- Job: the upper housing of a micro servo. It holds the upper ends of two gear axes and carries the servo on its frame.
- Datum: middle of the servo's base, z up, x toward the motor; mm.
- Case below: seam at z 15.7, with a lip 21.5 x 10.3 up to 16.2. Screws of 1.0 come up at x ±10.45, y ±4.9, with tips at 19.0.
- Output axis, x -5.6: bush 6 across, z 22.45 to 24.45; spline 3.95 above it; wheels 10.16 across (16.7 to 17.5) and 9.72 (19.4 to 22.2).
- Pin axis, x 0.58: pin 1.2, ending at 24.85; wheels 10.02 across up to 19.1; pinion 3.81 up to 22.35.
- Frame: opening 23.6 x 12.5, face at z 16.8, M2 holes 28.5 apart along x.
- Loads: 0.226 N m on the frame, 39 N sideways on the pin's end, about 80 N sideways on the bush, pulls on the shaft.
- Greased inside, used indoors; 200,000 a year.

The wheels nearly fill the frame opening, so thin walls decide the material. I mould it in PA6-GF30 with 0.8 mm walls, relieved to 0.7 mm where the 10.16 wheel passes. The mould parts at the underside of the ears, and the faces above taper by 0.5 degrees.

Only the output wheel and the tall pinion need full height, so a two-lobed tower rises over them and the roof stays low elsewhere. The bush presses into a 5.94 mm seat and stops against the roof, which takes pulls on the shaft. The pin's hole is blind. A 0.35 mm boss on the tower leaves 0.6 mm over it; without the boss there would be 0.25 mm. A rib ties the pin's seat to the bush's.

The ears are 1.6 mm thick, and each screw sees 0.226 / 0.0285 = 8 N. Their holes are 2.2 mm, because 2.0 mm would leave an M2 screw no real clearance: with any error in the bore or the 28.5 mm pitch the screws would bind in the ears. At 2.2 mm the pitches of ears and frame may differ by 0.2 mm, and 0.9 mm of plastic remains to the ear's end. Pilot holes of 0.8 mm let the case screws form their threads. The roof also has a shallow recess with a dimple.

The model, in FreeCAD:

```python
"""Top case."""

import math
import FreeCAD as App
import Part
from FreeCAD import Vector

CASE_L, CASE_W, CORNER_R = 23.2, 12.1, 0.4
TOP_W = 12.0
DRAFT = 0.5
TOP_SEAM = 15.7
SEAM_BREAK = 0.06
SHOULDER_Z, ROOF_KINK_X, ROOF_END_Z, ROOF_BLEND_R, EDGE_R = 21.3, 4.4, 20.35, 12, 0.12
RECESS_X, RECESS_L, RECESS_W, RECESS_DEPTH = 8.05, 6.1, 11.1, 0.2
DIMPLE_D, DIMPLE_DEPTH, PIP_D, PIP_H = 2.1, 0.35, 1.0, 0.2
EAR_Z, EAR_T, EAR_SPAN, EAR_W, EAR_R = 16.8, 1.6, 32.5, 11.6, 0.7
EAR_PITCH, EAR_HOLE_D = 28.5, 2.2  # two M2 mounting screws, with close clearance
TOWER_Z, TOWER_R, LOBE_R, WEB_Z, TOWER_EDGE_R = 25.25, 5.92, 2.95, 23.0, 0.2
CREASE_R, FOOT_R, WEB_BEVEL = 0.4, 0.2, 0.35
COLLAR_D, COLLAR_BORE, BOSS_D, BOSS_H = 5.9, 4.1, 2.2, 0.35
SCREW_X, SCREW_Y = 10.45, 4.9
OUT_X = -5.6
CENTRES = 6.18
PIN_X = OUT_X + CENTRES
TOP_WALL = 0.8
FLOOR_T = 0.8
POST_R = 1.25
SCREW_CLEAR_D = 1.15
PILOT_D = 0.8
PILOT_END = 19.6
RIB_T = 0.95
LEAD_IN, INSIDE_R = 0.15, 0.25
WIRE_D = 1.15
BOARD_T = 0.8
MOTOR_L = 12
DECK_T = 0.8
PAD_H = 0.15
BOARD_Z = FLOOR_T + WIRE_D
MOTOR_Z = BOARD_Z + BOARD_T + MOTOR_L
DECK_Z = MOTOR_Z + DECK_T
SECOND_WHEEL = (0.2, 50, -0.9, 1.3)  # module, count, shift, addendum
WHEEL_1_T, WHEEL_2_T, WHEEL_3_T, OUT_WHEEL_T, WHEEL_GAP = 0.7, 0.8, 1.3, 2.8, 0.3
END_PLAY = 0.15
TIP_GAP = 0.22
RUNNING_PLAY = 0.02  # the middle of H7/f7 at these sizes
GEAR_1_Z = DECK_Z + PAD_H
GEAR_2_Z = GEAR_1_Z + WHEEL_1_T + WHEEL_GAP
GEAR_3_Z = GEAR_2_Z + WHEEL_2_T + WHEEL_GAP
OUT_Z = GEAR_3_Z + WHEEL_3_T + WHEEL_GAP
GEAR_3_H = OUT_Z + OUT_WHEEL_T + END_PLAY - GEAR_3_Z
PIN_D, PIN_L, PIN_Z, PIN_BOSS_D = 1.2, 12, 12.85, 2.9
BUSH_PRESS = 0.06
TIP_Z = 28.45
BUSH_D = 6
BUSH_H = 2
HUB_H = 0.1
BUSH_Z = OUT_Z + OUT_WHEEL_T + HUB_H + END_PLAY
SCREWS = [(i * SCREW_X, j * SCREW_Y) for i in (-1, 1) for j in (-1, 1)]
ROOF_SLOPE = math.degrees(math.atan2(SHOULDER_Z - ROOF_END_Z, CASE_L / 2 - ROOF_KINK_X))


def tip_radius(t):
    module, count, shift, addendum = t
    return module * (count / 2 + shift + addendum)


def ring(corners):
    """A closed wire through arcs (x, y, radius, from, to) and the lines between them; radius 0 is a sharp corner."""
    ends = []
    for x, y, r, a, b in corners:
        ends.append([Vector(x + r * math.cos(math.radians(t)), y + r * math.sin(math.radians(t)), 0) for t in (a, b)])
    edges = []
    for i, (x, y, r, a, b) in enumerate(corners):
        if r:
            edges.append(Part.makeCircle(r, Vector(x, y, 0), Vector(0, 0, 1), min(a, b), max(a, b)))
        here, there = ends[i][1], ends[(i + 1) % len(ends)][0]
        if here.distanceToPoint(there) > 1e-6:
            edges.append(Part.makeLine(here, there))
    return Part.Wire(edges)


def drafted(outline, start, end, angle=DRAFT, end_r=0.0):
    """A prism from height start to height end that narrows by the mould's draft; end_r rounds its far edges.

    outline(less) gives the wire, drawn in by less."""
    less = (end - start) * math.tan(math.radians(angle))
    near = outline(0.0).translated(Vector(0, 0, start))
    far = outline(less).translated(Vector(0, 0, end))
    prism = Part.makeLoft([near, far], True, True)
    if end_r:
        prism = prism.makeFillet(end_r, [e for e in prism.Edges if e.CenterOfMass.z > end - 1e-4])
    return prism


def rounded_rectangle(length, width, radius, less=0.0):
    x, y, r = length / 2 - radius, width / 2 - radius, radius - less
    return ring([(x, y, r, 0, 90), (-x, y, r, 90, 180), (-x, -y, r, 180, 270), (x, -y, r, 270, 360)])


def room_outline(length, width, less=0.0):
    """The room between the walls and the four screw posts."""
    x, y, r = length / 2 - less, width / 2 - less, POST_R + less
    px, py = SCREW_X - r, SCREW_Y - r
    return ring([
        (x, py, 0, 0, 0), (SCREW_X, SCREW_Y, r, 270, 180), (px, y, 0, 0, 0),
        (-px, y, 0, 0, 0), (-SCREW_X, SCREW_Y, r, 360, 270), (-x, py, 0, 0, 0),
        (-x, -py, 0, 0, 0), (-SCREW_X, -SCREW_Y, r, 90, 0), (-px, -y, 0, 0, 0),
        (px, -y, 0, 0, 0), (SCREW_X, -SCREW_Y, r, 180, 90), (x, -py, 0, 0, 0),
    ])


def lobes(wall=0.0, less=0.0):
    """The two lobes, inside a wall, with their creases rounded."""
    big, small = TOWER_R - wall, LOBE_R - wall
    a, b = big + CREASE_R, small + CREASE_R
    u = math.degrees(math.acos((a**2 + CENTRES**2 - b**2) / (2 * a * CENTRES)))
    v = math.degrees(math.acos((b**2 + CENTRES**2 - a**2) / (2 * b * CENTRES)))
    x, y = OUT_X + a * math.cos(math.radians(u)), a * math.sin(math.radians(u))
    return ring([
        (OUT_X, 0, big - less, u, 360 - u),
        (x, -y, CREASE_R + less, 180 - u, v),
        (PIN_X, 0, small - less, v - 180, 180 - v),
        (x, y, CREASE_R + less, -v, u - 180),
    ])


def tower_foot(less=0.0):
    """The two lobes with the webs along their tangents, just inside the lobes' own faces."""
    lean = math.degrees(math.acos((TOWER_R - LOBE_R) / CENTRES))
    big, small = TOWER_R - SEAM_BREAK / 3, LOBE_R - SEAM_BREAK / 3
    return ring([(OUT_X, 0, big - less, lean, 360 - lean), (PIN_X, 0, small - less, -lean, lean)])


def above_roof(drop=0.0):
    """All that lies over the shoulder and the sloping roof, lowered by drop."""
    slope = math.radians(ROOF_SLOPE)
    fall = (CASE_L - ROOF_KINK_X) * math.tan(slope)
    z = SHOULDER_Z - drop
    blend_x = ROOF_KINK_X - ROOF_BLEND_R * math.tan(slope / 2)

    def on_blend(angle):
        return Vector(blend_x + ROOF_BLEND_R * math.sin(angle), -CASE_W, z - ROOF_BLEND_R * (1 - math.cos(angle)))

    blend = Part.Arc(on_blend(0), on_blend(slope / 2), on_blend(slope)).toShape()
    rest = Part.makePolygon([
        on_blend(slope),
        Vector(CASE_L, -CASE_W, z - fall),
        Vector(CASE_L, -CASE_W, 2 * z),
        Vector(-CASE_L, -CASE_W, 2 * z),
        Vector(-CASE_L, -CASE_W, z),
        on_blend(0),
    ])
    side = Part.Face(Part.Wire([blend] + rest.Edges))
    return side.extrude(Vector(0, 2 * CASE_W, 0))


def roof_z(x):
    return SHOULDER_Z - (x - ROOF_KINK_X) * math.tan(math.radians(ROOF_SLOPE))


foot_z, ceiling_z = SHOULDER_Z - TOP_WALL / 2, BUSH_Z + BUSH_H

gear_room = drafted(
    lambda less: room_outline(CASE_L - 2 * TOP_WALL, TOP_W - 2 * TOP_WALL, less), TOP_SEAM, SHOULDER_Z
)
# The walls are relieved where the wheels come near
wheel_r, wheel_h = tip_radius(SECOND_WHEEL) + TIP_GAP, OUT_Z - TOP_SEAM
for x in (OUT_X, PIN_X):
    wheel = Part.makeCone(
        wheel_r, wheel_r - wheel_h * math.tan(math.radians(DRAFT)), wheel_h, Vector(x, 0, TOP_SEAM)
    )
    gear_room = gear_room.fuse(wheel).removeSplitter()
gear_room = gear_room.cut(above_roof(TOP_WALL + RECESS_DEPTH))
gear_room = gear_room.fuse(
    drafted(lambda less: lobes(TOP_WALL, less), OUT_Z - END_PLAY, ceiling_z, end_r=INSIDE_R)
).removeSplitter()

webs = drafted(tower_foot, foot_z, WEB_Z)
webs = webs.makeChamfer(WEB_BEVEL, [e for e in webs.Edges if e.CenterOfMass.z > WEB_Z - 1e-4])
# The blend into the shoulder runs out where the large lobe meets the walls
webs = webs.fuse(
    Part.makeBox(2 * CASE_L, 2 * CASE_W, SHOULDER_Z - foot_z, Vector(-CASE_L, -CASE_W, foot_z))
).removeSplitter()
foot_edges = [
    e for e in webs.Edges
    if abs(e.CenterOfMass.z - SHOULDER_Z) < 1e-4
    and abs(e.CenterOfMass.x) < CASE_L / 2 and abs(e.CenterOfMass.y) < CASE_W / 2
]
webs = webs.makeFillet(FOOT_R, foot_edges)
webs = webs.common(Part.makeBox(
    CASE_L / 2 - FOOT_R + ROOF_KINK_X - 2 * FOOT_R, TOP_W - 2 * FOOT_R, TOWER_Z - foot_z,
    Vector(-CASE_L / 2 + FOOT_R, -TOP_W / 2 + FOOT_R, foot_z),
))

tower = drafted(lambda less: lobes(0.0, less), foot_z, TOWER_Z, end_r=TOWER_EDGE_R)
tower = tower.fuse(webs).removeSplitter()
# Collar round the shaft, and the boss over the gear pin
for x, d in ((OUT_X, COLLAR_D), (PIN_X, BOSS_D)):
    tower = tower.fuse(Part.makeCone(d / 2, d / 2 - BOSS_H, BOSS_H, Vector(x, 0, TOWER_Z))).removeSplitter()

case = drafted(lambda less: rounded_rectangle(CASE_L, TOP_W, CORNER_R, less), EAR_Z, TOWER_Z)
case = case.cut(above_roof())
roof_edges = [
    e for e in case.Edges
    if e.CenterOfMass.z > ROOF_END_Z - EDGE_R
    and (abs(e.CenterOfMass.x) > SCREW_X or abs(e.CenterOfMass.y) > SCREW_Y)
]
case = case.makeFillet(EDGE_R, roof_edges)
plan = Part.Face(rounded_rectangle(CASE_L, TOP_W, CORNER_R).translated(Vector(0, 0, TOP_SEAM)))
case = case.fuse(plan.extrude(Vector(0, 0, EAR_Z - TOP_SEAM))).removeSplitter()
case = case.makeChamfer(SEAM_BREAK, [e for e in case.Edges if e.CenterOfMass.z < TOP_SEAM + 1e-4])
ears = drafted(
    lambda less: rounded_rectangle(EAR_SPAN, EAR_W, EAR_R, less), EAR_Z, EAR_Z + EAR_T, end_r=EDGE_R
)
case = case.fuse(ears).removeSplitter()
for x in (-EAR_PITCH / 2, EAR_PITCH / 2):
    case = case.cut(Part.makeCylinder(EAR_HOLE_D / 2, EAR_T, Vector(x, 0, EAR_Z)))
case = case.fuse(tower).removeSplitter()
case = case.cut(gear_room).removeSplitter()

# Recess in the roof, with the blind dimple and its pip in the middle and a pad under them
floor = App.Placement(
    Vector(RECESS_X, 0, roof_z(RECESS_X) - RECESS_DEPTH), App.Rotation(Vector(0, 1, 0), ROOF_SLOPE)
).toMatrix()
recess = drafted(
    lambda less: rounded_rectangle(RECESS_L, RECESS_W, EDGE_R, less), 0, 2 * RECESS_DEPTH, angle=-2 * ROOF_SLOPE
)
case = case.cut(recess.transformed(floor))
pad = Part.makeCone(
    DIMPLE_D / 2 + 0.2, DIMPLE_D / 2 + 0.7, DIMPLE_DEPTH + 0.1, Vector(0, 0, -TOP_WALL - DIMPLE_DEPTH)
)
case = case.fuse(pad.transformed(floor)).removeSplitter()
dimple = Part.makeCone(DIMPLE_D / 2 - 0.1, DIMPLE_D / 2, DIMPLE_DEPTH, Vector(0, 0, -DIMPLE_DEPTH))
case = case.cut(dimple.transformed(floor))
pip = Part.makeCone(PIP_D / 2, PIP_D / 2 - PIP_H, PIP_H, Vector(0, 0, -DIMPLE_DEPTH))
case = case.fuse(pip.transformed(floor)).removeSplitter()

# Seat of the bush, and the hole that the spline passes
seat = Vector(OUT_X, 0, BUSH_Z)
case = case.fuse(Part.makeCylinder(BUSH_D / 2 + TOP_WALL, BUSH_H, seat)).removeSplitter()
case = case.cut(Part.makeCylinder((BUSH_D - BUSH_PRESS) / 2, BUSH_H, seat))
case = case.cut(Part.makeCone(BUSH_D / 2 + LEAD_IN, BUSH_D / 2 - LEAD_IN, 2 * LEAD_IN, seat))
case = case.cut(Part.makeCylinder(COLLAR_BORE / 2, TIP_Z - BUSH_Z, seat))

# Upper seat of the gear pin, tied to the bush's by a rib; its face keeps gear 3 down
seat_z = GEAR_3_Z + GEAR_3_H + END_PLAY
rib_l = 2 * LOBE_R - TOP_WALL
rib = Part.makeBox(
    rib_l, RIB_T, ceiling_z - seat_z - WHEEL_GAP, Vector(PIN_X - rib_l / 2, -RIB_T / 2, seat_z + WHEEL_GAP)
)
case = case.fuse(rib).removeSplitter()
seat = Vector(PIN_X, 0, seat_z)
case = case.fuse(Part.makeCylinder(PIN_BOSS_D / 2, ceiling_z - seat_z, seat)).removeSplitter()
case = case.cut(Part.makeCylinder((PIN_D + RUNNING_PLAY) / 2, PIN_Z + PIN_L + END_PLAY - seat_z, seat))
case = case.cut(Part.makeCone(PIN_D / 2 + LEAD_IN, PIN_D / 2 - LEAD_IN, 2 * LEAD_IN, seat))

# Pilot holes of the case screws
for x, y in SCREWS:
    case = case.cut(Part.makeCylinder(PILOT_D / 2, PILOT_END - TOP_SEAM, Vector(x, y, TOP_SEAM)))
    case = case.cut(Part.makeCone(SCREW_CLEAR_D / 2, PILOT_D / 2, 2 * LEAD_IN, Vector(x, y, TOP_SEAM)))

result = case.removeSplitter()
Part.show(result)
```
